Background: each of a robot's three linear modules needs a block at its tail to carry the free end of the ball screw and stop the carriage. Distances are from the module's end, middle and underside.

Requirements:
- Stand on two flat seats at height 12, against a locating shoulder 43.5 from the middle. The seats can be threaded.
- Hold a 26 x 8 mm bearing at height 35, true to the shoulder within 0.04 mm, free to slide along the axis as the screw grows.
- The guide rails begin 20 from the end.
- The side covers' roofs lie from 24 outward, above height 66.5.
- The block also carries a sealing strip at height 70, and the clamp that holds it.
- Two 20 mm rubber buffers hit it, centred 34 either side at height 48, with 4,800 N together.
- An 8 mm end cap is screwed on flush behind it.
- 600 a year.

I mill it from 6061-T6 and bore the bearing seat in the same set-up as the outline, so the bore is true to the side that meets the shoulder.

The block is 18 mm thick, which leaves 2 mm to the rails. Its body is 87 mm wide and reaches height 58, so it backs practically the whole face of both buffers. A narrower tower, 47 mm wide, rises between the covers to height 70 for the sealing strip, with two M3 threads for the clamp.

The 26 mm bore goes right through, so nothing stops the bearing from sliding. The lower corners have 0.5 mm chamfers, to seat fully against the shoulder.

Two M6 screws, 36.5 mm from the middle, run down through the body. By friction they hold about 2 x 9,000 x 0.15 = 2,700 N. In a full crash the buffers push high on the block, so it leans on the end cap behind, which takes the rest of the 4,800 N. Both should be checked after one.

The model, in OpenSCAD:

```openscad
// Tail block.

$fn = 96;
eps = 0.01;

CLAMP_PITCH = 0.5;
CLAMP_OD = 3;
CLAMP_TAP_DRILL = 2.5;
END_SCREW_CLEAR = 6.6;
RUN_OUT = 3;  // pitches of drilled hole beyond a blind thread
LEAD_IN = 0.5;
HEIGHT = 70;
AXIS_Z = 35;
SEAT_Z = 12;
SHOULDER_Y = 43.5;
CLAMP_X = 8;
CLAMP_Y = 17.5;
CLAMP_THREAD = 8;
TAIL_OD = 26;
TAIL_T = 18;
TOWER_Y = 23.5;
END_BLOCK_Z = 58;
END_BLOCK_R = 5.5;
END_SCREW_Y = 36.5;
BOTH = [-1, 1];

// Holes go down from z = 0.
module drilled(d, depth) {
    translate([0, 0, -depth]) cylinder(d = d, h = depth + eps);
}

module tapped(d, tap_drill, pitch, depth) {
    drilled(d, depth);
    drilled(tap_drill, depth + RUN_OUT * pitch);
}

module coned(d, mouth) {
    depth = (mouth - d) / 2;
    translate([0, 0, -depth])
        cylinder(r1 = d / 2, r2 = mouth / 2 + eps, h = depth + eps);
}

// A reamed or bored hole with its lead-in.
module seat(d, depth) {
    drilled(d, depth);
    coned(d, d + 2 * LEAD_IN);
}

function unit(v) = v / norm(v);
function xy(c) = [c[0], c[1]];

// The arc that rounds the square corner b between its neighbours a and c.
function rounded(a, b, c, r) =
    let (u = unit(a - b), v = unit(c - b), steps = $fn / 4)
    [for (i = [0 : steps])
        let (t = 90 * i / steps)
        b + r * (u * (1 - sin(t)) + v * (1 - cos(t)))];

// A profile through corners [x, y] or [x, y, radius]; rounded corners are square.
module outline(corners) {
    n = len(corners);
    polygon([
        for (i = [0 : n - 1])
            let (b = corners[i])
            each len(b) > 2
                ? rounded(xy(corners[(i + n - 1) % n]), xy(b), xy(corners[(i + 1) % n]), b[2])
                : [b]
    ]);
}

END_BLOCK_Y = SHOULDER_Y;
END_BLOCK_TOP = HEIGHT;
END_BLOCK_OUTLINE = [
    [-END_BLOCK_Y, SEAT_Z + LEAD_IN],
    [LEAD_IN - END_BLOCK_Y, SEAT_Z],
    [END_BLOCK_Y - LEAD_IN, SEAT_Z],
    [END_BLOCK_Y, SEAT_Z + LEAD_IN],
    [END_BLOCK_Y, END_BLOCK_Z, 1],
    [TOWER_Y, END_BLOCK_Z, END_BLOCK_R],
    [TOWER_Y, END_BLOCK_TOP, 1],
    [-TOWER_Y, END_BLOCK_TOP, 1],
    [-TOWER_Y, END_BLOCK_Z, END_BLOCK_R],
    [-END_BLOCK_Y, END_BLOCK_Z, 1]
];

// The block, with its two screw holes and the clamp's two threads.
module end_block(thickness) {
    difference() {
        rotate([90, 0, 90]) linear_extrude(thickness) outline(END_BLOCK_OUTLINE);
        for (s = BOTH) {
            translate([thickness / 2, s * END_SCREW_Y, END_BLOCK_Z])
                drilled(END_SCREW_CLEAR, END_BLOCK_Z - SEAT_Z + eps);
            translate([CLAMP_X, s * CLAMP_Y, END_BLOCK_TOP])
                tapped(CLAMP_OD, CLAMP_TAP_DRILL, CLAMP_PITCH, CLAMP_THREAD);
        }
    }
}

difference() {
    end_block(TAIL_T);
    translate([TAIL_T, 0, AXIS_Z]) rotate([0, 90, 0]) seat(TAIL_OD, TAIL_T + eps);
}
```
